- Holds the inner ring of a spindle's rear bearing on the shaft end.
- Datum: the bearing's rear face.
- Bearing inner ring: 15 mm bore, about 19 mm outside. Its seal must not be touched.
- The shaft journal, 15.005 ±0.003 mm, stands 1.7 mm past the datum and has a central M5 thread.
- A fixed washer of 22.5 mm bore surrounds the space, and a fixed plate closes it 7 mm from the datum.
- Turns at up to 30,000 rpm and is balanced with the shaft, so it must sit centrally.
- 200 a year.

A plain washer under a screw could sit off centre by the screw's clearance, which matters at 30,000 rpm. This one is centred by the journal itself. A 15.011 mm recess fits over it with 0.006 mm of play at the journal's middle size. The recess needs a tolerance of +0.011/0 mm, which fine turning holds. The play then runs from 0.003 to 0.020 mm, so the retainer sits at most 0.010 mm off centre.

The recess is 2 mm deep and the journal enters 1.7 mm. The remaining 0.3 mm makes sure that the screw clamps the bearing ring and not the shaft's end. The outside is 19 mm, enough to cover the ring's face while staying off the seal and 1.75 mm clear of the fixed washer.

At 5.5 mm high there is room for a full countersink, 11.2 mm across. The M5 screw then lies flush, and 1.5 mm remains to the plate. It is turned from stainless steel 303 bar with recess and rim on one axis.

CAD program (FreeCAD, mm):

```python
"""Retainer."""

import FreeCAD as App
import Part
from FreeCAD import Vector

CLEARANCE = {3: 3.4, 4: 4.5, 5: 5.5}
REAR_BEARING = (15, 28, 7, 0.3, 3.97, 13)  # 71902: bore, outside, width, corner, ball, number of balls
REAR_BORE = REAR_BEARING[0]
RING_PLAY = 0.006
RETAINER_D, RETAINER_H, RETAINER_RECESS, SINK_D = 19, 5.5, 2, 11.2
REAR_SEAT = REAR_BORE + 0.005
RETAINER = [
    (REAR_SEAT + RING_PLAY, 0, 0.2), (RETAINER_D, 0, 0.2), (RETAINER_D, RETAINER_H, 0.5), (SINK_D, RETAINER_H),
    (CLEARANCE[5], RETAINER_H - (SINK_D - CLEARANCE[5]) / 2), (CLEARANCE[5], RETAINER_RECESS), (REAR_SEAT + RING_PLAY, RETAINER_RECESS)]


def chamfered(section):
    """A section's points, with each chamfered corner as two."""
    points = []
    for before, (d, z, *edge), after in zip(section[-1:] + section, section, section[1:] + section[:1]):
        corner = Vector(d / 2, 0, z)
        if not edge:
            points.append(corner)
            continue
        for near in (before, after):
            way = Vector(near[0] / 2, 0, near[1]) - corner
            way.normalize()
            points.append(corner + way * edge[0])
    return points


section = chamfered(RETAINER)
profile = Part.Face(Part.makePolygon(section + section[:1]))

result = profile.revolve(Vector(0, 0, 0), Vector(0, 0, 1), 360)
Part.show(result)
```
